A gearbox drives the side brush of a robot vacuum cleaner through one short vertical shaft, which you are to design. The datum is the lower face of its bush.

Going up, the sintered bush has a 4 mm bore and is 8 mm long. Above it a plastic gear with a 3.75 mm bore sits from 8.1 to 13.6 mm, and must be driven without slipping.

Going down, the brush hub begins at 0.2 mm. It has a hexagonal socket, 5.1 mm across flats and 4.3 mm deep, on a floor 1.7 mm thick. An M2.5 x 6 screw comes through that floor from below and keeps the hub on; the owner undoes it to change the brush. The shaft mustn't rise into the bush.

It turns at about 260 rpm. When a cable jams the brush, the torque reaches 0.27 N m. Damp dust gets to the lower end. 50,000 a year.

The shaft is a pin with a head, so I cold head it from C10C wire and zinc it against damp. Little steel is wasted, and the head comes almost free.

The head is trimmed to a hexagon 5 mm across flats and 4.3 mm long, which fills the hub's socket. It takes the torque, so the screw only holds the hub on. Being wider than the 4 mm bore, it also stops the shaft from rising through the bush.

The journal is 3.94 mm, for a running fit. Above it the gear seat steps down to 3.8 mm and is knurled, to bite into the gear's 3.75 mm bore. The step lets the knurl pass through the bush.

The M2.5 hole is 6 mm deep and so runs 1.7 mm up into the journal. That is the weakest section: at 0.27 N m a 3.94 mm shaft with a 2.5 mm hole sees about 27 MPa in shear, which mild steel carries easily.

The model, in CadQuery:

```python
"""Side shaft. Knurled under its gear; its hexagon head drives the brush, and is tapped for the brush's screw.

z points down here, and the lower face of the bush lies at z = 21.
"""

import math
import cadquery as cq

LAYER_B = (7.4, 11.4)
END_PLAY = 0.2
SIDE_BUSH = (4, 8, 8)
HUB_SEAT_D = 3.8
SIDE_HEX = 5
SIDE_HUB_Z, SIDE_HEX_L, BRUSH_SCREW = 21.2, 4.3, (2.5, 6)

SIDE_BUSH_Z = SIDE_HUB_Z - END_PLAY - SIDE_BUSH[2]
SIDE_SEAT = (LAYER_B[0], SIDE_BUSH_Z - 0.5)
SIDE_JOURNAL = [
    (0, SIDE_SEAT[0]),
    (HUB_SEAT_D / 2 - 0.3, SIDE_SEAT[0]),
    (HUB_SEAT_D / 2, SIDE_SEAT[0] + 0.3),
    (HUB_SEAT_D / 2, SIDE_SEAT[1]),
    (SIDE_BUSH[0] / 2 - 0.03, SIDE_SEAT[1] + 0.3),
    (SIDE_BUSH[0] / 2 - 0.03, SIDE_HUB_Z),
]

journal = (
    cq.Workplane("XZ")
    .polyline([*SIDE_JOURNAL, (0, SIDE_HUB_Z)])
    .close()
    .revolve(360, (0, 0, 0), (0, 1, 0))
)
head = (
    cq.Workplane("XY", origin=(0, 0, SIDE_HUB_Z))
    .polygon(6, SIDE_HEX / math.cos(math.radians(30)))
    .extrude(SIDE_HEX_L)
)
shaft = journal.union(head).faces(">Z").workplane(origin=(0, 0, 0)).hole(*BRUSH_SCREW)

result = shaft
```
